A 28 kg drone stands on four straight legs that lean 20° from upright. Distances run up the leg from the skid's axis; the skid is 20 mm across. A tee clasps the leg in a 20 mm bore up to 34 mm, with an M3 bolt at 23 mm. A collar that carries the payload tray starts at 416 mm, with a 20.25 mm bore and an M4 bolt at 433.1 mm. The top socket, 20.15 mm in bore, has its mouth at 475.8 mm, an M4 bolt at 491.8 mm and its floor at 516.8 mm. All bolts cross the leg in the plane of its lean. A landing at 1.2 m/s pushes up at the skid with 1.1 kN a leg, and the leg must spring back straight. It is used outdoors, and 240 are needed a year.

The leg is the landing spring, so bending decides the alloy. The push at the skid acts 416 × sin 20° = 142 mm outside the collar: 156 N m. The three bores fix the outside at 20 mm. With a 2 mm wall the section modulus is 464 mm³ and the stress 337 MPa. The collar's bolt hole cuts the outer fibres, and there it is nearer 390 MPa. 6061 yields at about 275 MPa and would stay bent; 7075-T6, at about 500 MPa, springs back. With a 1.5 mm wall the plain tube would already see 416 MPa, and the bolt hole more.

It is sawn to 506 mm, so it stands on the socket's floor and ends 0.8 mm clear of the skid. One jig drills the bolt holes, 3.4 mm for the M3 and 4.5 mm for the two M4, all in one plane. The span between tee and collar stays undrilled. Even a 3 mm hole through both walls 310 mm from the foot would cut the outer fibres, and lift the landing stress there from 260 to about 325 MPa. Anodising protects the alloy outdoors.

CAD program (build123d, mm):

```python
"""Leg tube; z runs up from its foot, which is 10.8 mm up the leg from the skid's axis."""

import math
from build123d import *

ARM_Z = 540  # arm axis above the floor
PLATE_T = 3
CLEAR = {3: 3.4, 4: 4.5, 5: 5.5, 6: 6.6}
JOINT_R = 23
LOWER_Z = ARM_Z - JOINT_R - PLATE_T
LEG_D = 20
LEG_WALL = 2
LEG_SPLAY = 20
LEG_L = 506
SKID_Z = 19
SPLAY = math.radians(LEG_SPLAY)
LEG_TOP = (LOWER_Z - SKID_Z) / math.cos(SPLAY)  # where the leg's axis meets the lower plate
SOCKET_FLOOR = 10
SOCKET_BOLT = -35
TEE_BOLTS = (0, 23)
TRAY_Z = 407
HANGER_S = (TRAY_Z + PLATE_T - SKID_Z) / math.cos(SPLAY)
HANGER_BOLT = 17
LOW = (Align.CENTER, Align.CENTER, Align.MIN)
PY = (0, 1, 0)
PZ = (0, 0, 1)


def at(point, way=PZ):
    """A place at point, with its z along way."""
    return Location(Plane(point, z_dir=way))


def boss(d, point, way, length, mode=Mode.ADD):
    with Locations(at(point, way)):
        Cylinder(d / 2, length, align=LOW, mode=mode)


def drill(d, point, way, depth, tip=False):
    boss(d, point, way, depth, Mode.SUBTRACT)
    if tip:
        with Locations(at(Vector(point) + Vector(way) * depth, way)):
            Cone(d / 2, 0, 0.3 * d, align=LOW, mode=Mode.SUBTRACT)


def tube(d, wall, length, way=PZ):
    boss(d, (0, 0, 0), way, length)
    drill(d - 2 * wall, (0, 0, 0), way, length)


LEG_FOOT = LEG_TOP - SOCKET_FLOOR - LEG_L
LEG_HOLES = [(TEE_BOLTS[1] - LEG_FOOT, CLEAR[3]), (HANGER_S + HANGER_BOLT - LEG_FOOT, CLEAR[4]), (LEG_TOP + SOCKET_BOLT - LEG_FOOT, CLEAR[4])]

with BuildPart() as leg:
    tube(LEG_D, LEG_WALL, LEG_L)
    for z, d in LEG_HOLES:
        drill(d, (0, -LEG_D / 2, z), PY, LEG_D)

result = leg.part
```
